In a towing hitch, a steel yoke pulls two spring-raised pins down. Each leg of the yoke needs a foot that takes hold of one pin. Take the pin's axis and the underside of the leg as datum.

- The pin's 22 mm neck passes through the foot. The pin's shoulder and a circlip leave 8.3 mm between them, with the shoulder 0.3 mm above the datum. The pin should float slightly.
- The yoke leg is S355, 10 × 10 mm, and stands on the foot from 18 to 28 mm off the axis.
- A damping washer, 25 × 34 mm, lies on the foot round the pin and strikes a stop at the top of the stroke.
- Pull at the motor's peak: 308 N down on each pin.
- 600 a year, indoors.

The gap on the pin's neck gives the thickness: 8 mm plate leaves 0.3 mm of play, so the pin can find its own line in its guide. The hole is 22.4 mm for the same reason.

Round the pin the foot is a 36 mm disc, which supports the whole 34 mm washer when it strikes. A tail 16 mm wide runs 28 mm from the axis, to the far side of the yoke leg. It is 3 mm wider than the leg on each side, leaving a ledge for the weld.

The tail bends most at the leg's near face: 308 N × 18 mm over 16 × 8²/6 = 171 mm³ gives 32 MPa. The shape is flat, so a laser cuts it complete. S355 matches the yoke it is welded to.

The part in CadQuery (millimetres):

```python
"""Yoke foot."""

import cadquery as cq

PLATE_T = 8
PIN_X = 80
PIN_NECK = 22
YOKE_LEG = (52, 62)
FOOT_D = 36
FOOT_W = 16

leg = PIN_X - YOKE_LEG[0]

result = (
    cq.Workplane("XY")
    .circle(FOOT_D / 2)
    .extrude(-PLATE_T)
    .union(
        cq.Workplane("XY")
        .center(-leg / 2, 0)
        .rect(leg, FOOT_W)
        .extrude(-PLATE_T)
    )
    .faces(">Z")
    .workplane(origin=(0, 0, 0))
    .hole(PIN_NECK + 0.4)
)
```
